Job: hold the servo that turns a robot's camera head, carry the head's frame, and seal the hole in the deck below. 100 a year, outdoors in rain.

Datum: the pan axis, with y along the servo toward its long end.
- Servo: case 20 x 40 mm, centred at y = 10, hanging down through plate and deck. Its ears, 3 mm thick, lie on top, with M3 screws at (±5, -14) and (±5, 34). A 2.6 mm lead leaves the short end.
- Frame: two side plates stand on top, outer faces 33.5 mm apart. M3 screws reach them from under the deck at (±13.5, ±14).
- Deck: its hole for the servo is 20.5 x 41 mm, centred at y = 10, with a 4 mm wide notch for the lead out to y = -14. Two more M3 screws come up at (±13.5, 35) and end in this part.
- Seal: closed-cell foam round the case, 1.5 mm thick, to be squeezed to 1 mm. Silicone fills the gap and the lead notch round the case in this part, and the six screws from below have O-rings under their heads.

Stall torque is 2 N m, and the head overhangs with 0.5 N m.

Foam alone would let the head rock, so the plate must stand on the deck metal to metal and still squeeze its seal. I take 4 mm 6061, laser-cut to 33.5 x 58 mm, and mill a pocket 1 mm deep into the underside. The rim stops on the deck just when 1.5 mm foam has become 1 mm.

The pocket is 26 x 54 mm with 10 mm corner radii. Square corners would run into the front frame screws and the tail screws; the round ones leave solid rim there. The rear frame screws cut the pocket's straight edge, so they pass through the foam too.

Over the pocket 3 mm of metal remains for the servo's threads. At stall each of its four screws carries 2 / (4 x 0.0245) = 20 N.

The window is 20.5 x 41 mm, with a 4 mm notch at the short end for the lead. The frame holes are 3.4 mm clear, and the tail holes are tapped M3.

The model, in OpenSCAD:

```openscad
// Pan servo plate.

$fn = 96;
eps = 0.01;

SIDES = [-1, 1];
M3 = 3;
M3_CLEAR = 3.4;
GASKET_GAP = 1;
SERVO_L = 40;
SERVO_W = 20;
SERVO_NEAR = 10;
EAR_PITCH = 48;
EAR_ROW = 10;
SERVO_MID = SERVO_L / 2 - SERVO_NEAR;
EAR_HOLES = [for (x = SIDES, y = SIDES) [x * EAR_ROW / 2, SERVO_MID + y * EAR_PITCH / 2]];
SERVO_PLAY = 0.25;
SERVO_END_PLAY = 0.5;
WINDOW_RELIEF = 1;
LEAD_NOTCH = 4;  // the lead passes it, laid flat on the case; the ear covers it
PAN_WIDTH = 33.5;
PAN_LUG_Y = 14;
SERVO_PLATE_T = 3;
SERVO_PLATE_FRONT = 19;
SERVO_PLATE_REAR = 39;
LUG = 6.5;
PAN_PLATE_T = SERVO_PLATE_T + GASKET_GAP;
PAN_POCKET = [26, 54, 10];  // width, length, corner radius
PAN_TAIL_Y = 35;
PAN_TAIL_HOLES = [for (x = SIDES) [x * (PAN_WIDTH - LUG) / 2, PAN_TAIL_Y]];
FRAME_HOLES = [for (x = SIDES, y = SIDES) [x * (PAN_WIDTH - LUG) / 2, y * PAN_LUG_Y]];

module rounded_rectangle(w, l, r) {
    offset(r = r)
        square([w - 2 * r, l - 2 * r], center = true);
}

module servo_window() {
    translate([0, SERVO_MID])
        rounded_rectangle(SERVO_W + 2 * SERVO_PLAY, SERVO_L + 2 * SERVO_END_PLAY, WINDOW_RELIEF);
    translate([0, -SERVO_NEAR])
        rounded_rectangle(LEAD_NOTCH, 2 * LEAD_NOTCH, 1.5);
}

module servo_plate_outline() {
    difference() {
        translate([0, (SERVO_PLATE_REAR - SERVO_PLATE_FRONT) / 2])
            rounded_rectangle(PAN_WIDTH, SERVO_PLATE_FRONT + SERVO_PLATE_REAR, 2);
        servo_window();
    }
}

module holes(at, d) {
    for (p = at)
        translate(p)
            circle(d = d);
}

module servo_plate(t) {
    translate([0, 0, -t])
        linear_extrude(t)
            difference() {
                servo_plate_outline();
                holes(FRAME_HOLES, M3_CLEAR);
                holes(EAR_HOLES, M3);
                holes(PAN_TAIL_HOLES, M3);
            }
}

module pan_pocket() {
    translate([0, SERVO_MID])
        rounded_rectangle(PAN_POCKET[0], PAN_POCKET[1], PAN_POCKET[2]);
}

difference() {
    servo_plate(PAN_PLATE_T);
    translate([0, 0, -PAN_PLATE_T - eps])
        linear_extrude(GASKET_GAP + eps)
            pan_pocket();
}
```
